Design the pin for a hinge in a shoulder linkage; one exoskeleton has ten such hinges, so we need 100 a year.

Measured from the fork's outer face, its cheeks lie at 0 to 7 and 41 to 48 mm, each with a 15 mm hole. Between them turns an eye with two drawn-cup needle bearings for a 15 mm shaft, without inner rings, at 8.7 to 20.7 and 27.3 to 39.3. The pin must not turn in the fork.

The hinge swings slowly through up to 205 degrees and passes a moment of 40 N m across its axis, 80 at the peak. It is worn on the body, so every gram counts. It must be possible to take the hinge apart.

Needles without inner rings run on the pin itself, so its surface has to be as hard as a bearing race. I turn it from 16MnCr5, case-harden it 0.5 mm deep to 60 HRC and grind the shank to 14.99 mm.

An 11 mm bore saves over half the weight of a solid shank and leaves 2 mm of wall. At 80 N m the cheeks push with 80 / 0.041 = 1.95 kN, 11 mm from the nearer bearing's middle: 22 N m on 235 mm³, or 92 MPa.

Under the 19 mm head the pin is 15.03 mm for the first cheek only. That press fit stops it turning, yet the rest slides in freely. A groove under the head gives the grinding wheel its run-out. At the far end a circlip groove starts at 49 mm, which leaves room for a 1 mm shim on the cheek, and a taper leads the pin in.

The part in OpenSCAD (millimetres):

```openscad
// Hinge pin. Hollow, case-hardened and ground: to h6 where the needles run on it, and to a press fit under its head. stock: what is left for grinding.

$fn = 96;

PRESS = 0.01;  // the shank is ground so much under PIN_D, which is within h6
PIN_D = 15;
PIN_BORE = 11;
PIN_HEAD = [19, 2];
PIN_GRIP = 0.03;
SHIM_T = 1;
CLIP_GROOVE = [14.3, 1.1];  // DIN 471
FORK_H = 48;
FORK_GAP = 34;

stock = 0;

head = PIN_HEAD[0];
head_t = PIN_HEAD[1];
root = CLIP_GROOVE[0];
width = CLIP_GROOVE[1];
clip = FORK_H + SHIM_T;
cheek = (FORK_H - FORK_GAP) / 2;
seat = PIN_D + PIN_GRIP + 2 * stock;
shank = PIN_D - PRESS + 2 * stock;

// Revolves a profile of [diameter, z] about Z.
module turned(profile) {
    rotate_extrude()
        polygon([for (p = profile) [p[0] / 2, p[1]]]);
}

turned([
    [PIN_BORE, -head_t],
    [head - 1, -head_t],
    [head, 0.5 - head_t],
    [head, 0],
    [root, 0],
    [root, width],
    [seat, width],
    [seat, cheek - 0.5],
    [shank, cheek],
    [shank, clip],
    [root, clip],
    [root, clip + width],
    [shank, clip + width],
    [shank, clip + 2.5],
    [PIN_D - 1.2, clip + 3.5],
    [PIN_BORE, clip + 3.5]
]);
```
